- Two of these locate each landing leg of a quadcopter on the plate under its motor. Their ends also hold the lower edge of a two-part plastic fairing.
- Datum: middle of the leg's tongue, y across it.
- Leg tongue: y = -3 to +3, aluminium. Plate's cheek: y = +3 to +8, aluminium. Both will be bored to suit.
- Fairing: a shoulder at y = -20 and at y = +20, each with an M2.5 screw that reaches 5 mm further in.
- The pins sit 9.5 mm apart. A 265 N landing on the foot, 46 mm outboard, loads each with up to 1.4 kN across its axis.
- 480 a year.

One pin does both jobs if it runs the full 40 mm between the fairing's shoulders. The landing load shears it at a single plane, where tongue meets cheek. At 5 mm diameter that is 1,400 N on 19.6 mm², about 72 MPa, and the cheek's 5 mm of length bears 56 MPa. 6061-T6 takes both, so steel would only add weight.

Each end has an M2.5 thread in a hole 7.5 mm deep, for the 5 mm of screw that arrives. The holes stop at y = ±12.5, so the pin is solid through tongue and cheek, and the threads don't weaken the sheared section. The wall round them is 1.25 mm, enough for fairing screws.

It is sawn from bar and turned, drilled and tapped at both ends. A 0.3 mm chamfer leads it into the close bores.

The model, in CadQuery:

```python
"""Leg pin, drawn upright: its z runs along the brief's y, and z = 0 is the end at y = -20."""

import cadquery as cq

LEG_PIN_D = 5
PLATE_HALF = 20

SIDE_THREAD = 7.5
d = LEG_PIN_D
length = 2 * PLATE_HALF
bore = 2.5
depth = SIDE_THREAD

result = (
    cq.Workplane("XY")
    .circle(d / 2)
    .extrude(length)
    .faces("<Z or >Z")
    .edges()
    .chamfer(0.3)
    .cut(cq.Workplane("XY").circle(bore / 2).extrude(depth))
    .cut(cq.Workplane("XY", origin=(0, 0, length)).circle(bore / 2).extrude(-depth))
)
```
